A zoom camera sits in a box-shaped housing that is open underneath. Close the housing and hold the camera, so that the two come out together for service.

From the middle of the opening, x toward the lens:
- the housing is 110 × 60 mm with 3 mm corners, and has M3 threads, 9 mm deep, at (±50.5, ±25.5);
- the camera weighs 230 g, stands on its flat base, and has M3 threads, 7 mm deep, at (−21, 0) and (24, 0) when its lens is in line with the housing's window.

The lens must end up centred in the window, so its side play matters. The head tilts from 60° down to 45° up and rides on a mast over rough ground; take 10 g of shock, 23 N. Rain and hose water reach it from below. One per robot, 100 a year.

Since the camera stands on a flat base, a flat lid can be its mounting plate. It is 3 mm 6061-T6, laser-cut to the housing's outline. 23 N of shock is little for a plate held at four corners.

The camera is screwed on first, on the bench, with two button-head screws from below. Their holes are 3.4 mm for M3, which leaves 0.2 mm of play all round to set the lens straight before tightening. Countersunk heads would pull the camera to wherever the holes happen to be.

The four corner screws only have to hold the lid, so these are countersunk, and they centre it on the housing. Lid and camera then go up into the housing as one piece, on a bead of sealant against water. The camera screws' two holes lead through the lid to the inside of that bead, so their heads are bedded in sealant as well.

CAD program (FreeCAD, mm):

```python
"""Zoom lid.

x is toward the lens and z up; the origin is on the head's tilt axis, and the middle of the housing's opening is at (-19, -11, -28).
"""

import FreeCAD as App
import Part
from FreeCAD import Vector

CLEARANCE = {2.5: 2.9, 3: 3.4, 4: 4.5, 5: 5.5, 6: 6.6, 8: 9, 10: 11}


def four(u, v, about=(0, 0)):
    return [(about[0] + a * u, about[1] + b * v) for a in (-1, 1) for b in (-1, 1)]


COVER_T = 3
ZOOM_FROM, ZOOM_TO, ZOOM_RIGHT, ZOOM_LEFT, ZOOM_H = -74, 36, -41, 19, 62
ZOOM_Y = (ZOOM_RIGHT + ZOOM_LEFT) / 2
ZOOM_LID_SCREWS = four(50.5, 25.5, (-19, ZOOM_Y))
ZOOM_SCREWS = [(-40, ZOOM_Y), (5, ZOOM_Y)]


def clearance(m, points, face, depth):
    return [Part.makeCylinder(CLEARANCE[m] / 2, depth, Vector(x, y, face)) for x, y in points]


def countersunk(m, points, face, depth):
    head, hole = 2.24 * m, CLEARANCE[m]
    sink = (head - hole) / 2
    tools = []
    for x, y in points:
        cone = Part.makeCone(head / 2, hole / 2, sink, Vector(x, y, face))
        shank = Part.makeCylinder(hole / 2, depth - sink, Vector(x, y, face + sink))
        tools.append(cone.fuse(shank))
    return tools


lid = Part.makeBox(ZOOM_TO - ZOOM_FROM, ZOOM_LEFT - ZOOM_RIGHT, COVER_T, Vector(ZOOM_FROM, ZOOM_RIGHT, -ZOOM_H / 2))
lid = lid.makeFillet(3, [e for e in lid.Edges if abs(e.BoundBox.ZLength - COVER_T) < 0.01])
for tool in countersunk(3, ZOOM_LID_SCREWS, -ZOOM_H / 2, COVER_T):
    lid = lid.cut(tool)
for tool in clearance(3, ZOOM_SCREWS, -ZOOM_H / 2, COVER_T):
    lid = lid.cut(tool)

result = lid.removeSplitter()
Part.show(result)
```
